- Closes the open end of a 2 in ball valve, holds one of its seats and takes the pipe.
- Datum: the ball's centre, measured outward along the pipe. The ball is 74 mm in diameter.
- Valve body: end face at 28 mm, 85 mm outside. Inside it has an M78 × 1.5 thread from 17 to 25 mm, then a 79 mm sealing bore out to the face.
- Seal: an O-ring of 2 mm cord in that bore.
- Seat: a ring 58 mm outside and 47 mm bore, its front at 24.5 mm, backed by a floor at 32 mm.
- Pipe: 54.0 mm copper, soldered 34 mm deep.
- It is tightened with a spanner.
- Load: 15 bar over the 79 mm seal, 7.4 kN outward. Drinking water up to 80 C.
- 2,400 a year.

Forging gives the spanner flats and the cup's outside without cutting, and 2,400 a year can carry the dies. Both ends are then turned. The material is CW617N brass; it contains lead and must give way to a lead-free grade for drinking water.

The M78 thread runs from 18 to 25 mm. After its chamfer, about 5.9 mm engages: 7,400 / (π × 76.4 × 5.9 / 2) = 10 MPa in shear.

The thread's relief doubles as the O-ring's groove. It leaves 1.6 mm for the 2 mm cord, a 20% squeeze. A flange 6 mm thick stops on the body's face.

Inside, the mouth opens to 67 mm to clear the ball. A 3 mm floor separates the seat's pocket from the pipe's stop. The octagon is about 61 mm across flats, and the cup's wall is still 2.6 mm at its mouth.

The model, in FreeCAD:

```python
"""Large valve cap."""

import math
import FreeCAD as App
import Part
from FreeCAD import Vector

tube = 54
cup = 34
cup_od = 60
half = 69
port = 47
seat_od = 58
seat_front = 24.5
seat_back = 32
mouth = 28
band = 85
thread = 78
spigot = 10
spigot_bore = 67
flange = 6
flats = 61
flats_end = 46
SOLDER_PLAY = 0.1
RELIEF_DEPTH = 1.1
BODY_GROOVE = 3
DRAFT = 1.5


def profile(points):
    """A face in the XZ plane from (x, z) points."""
    wire = Part.makePolygon([Vector(x, 0, z) for x, z in points + points[:1]])
    return Part.Face(wire)


# The cap's spanner flats and cup, which stay as forged, with z pointing away from the ball.
# An octagon for a spanner, with one flat to the front.
slope = math.tan(math.radians(DRAFT))
flats_start = mouth + flange
flat_r = (flats + 0.5) / 2
flat_top_r = flat_r - (flats_end - flats_start) * slope
# Each slab carries one pair of opposite flats.
slab = profile([
    (-flat_r, flats_start), (flat_r, flats_start),
    (flat_top_r, flats_end), (-flat_top_r, flats_end),
]).extrude(Vector(0, band, 0))
slab.translate(Vector(0, -band / 2, 0))
octagon = slab
for i in range(1, 4):
    octagon = octagon.common(slab.rotated(Vector(0, 0, 0), Vector(0, 0, 1), 45 * i))

cup_base_r = (cup_od + 0.5) / 2
solder_cup = Part.makeCone(
    cup_base_r,
    cup_base_r - (half - flats_end) * slope,
    half - flats_end,
    Vector(0, 0, flats_end),
)

nose, r, root = mouth - spigot, thread / 2, thread / 2 - RELIEF_DEPTH
threaded_spigot = profile([
    (0, nose), (root, nose), (r, nose + RELIEF_DEPTH), (r, mouth - BODY_GROOVE),
    (root, mouth - BODY_GROOVE), (root, mouth), (0, mouth),
]).revolve(Vector(0, 0, 0), Vector(0, 0, 1), 360)

# From the seat's pocket, through the port, to the mouth of the solder cup.
cup_r, stop = (tube + SOLDER_PLAY) / 2, half - cup
bore = profile([
    (0, nose), (spigot_bore / 2, nose),
    (seat_od / 2, seat_front + 0.5), (seat_od / 2, seat_back),
    (port / 2, seat_back), (port / 2, stop),
    (cup_r, stop), (cup_r, half), (0, half),
]).revolve(Vector(0, 0, 0), Vector(0, 0, 1), 360)

cap = (
    Part.makeCylinder(band / 2, flange, Vector(0, 0, mouth))
    .multiFuse([octagon, solder_cup, threaded_spigot])
    .cut(bore)
    .removeSplitter()
)

result = cap
Part.show(result)
```
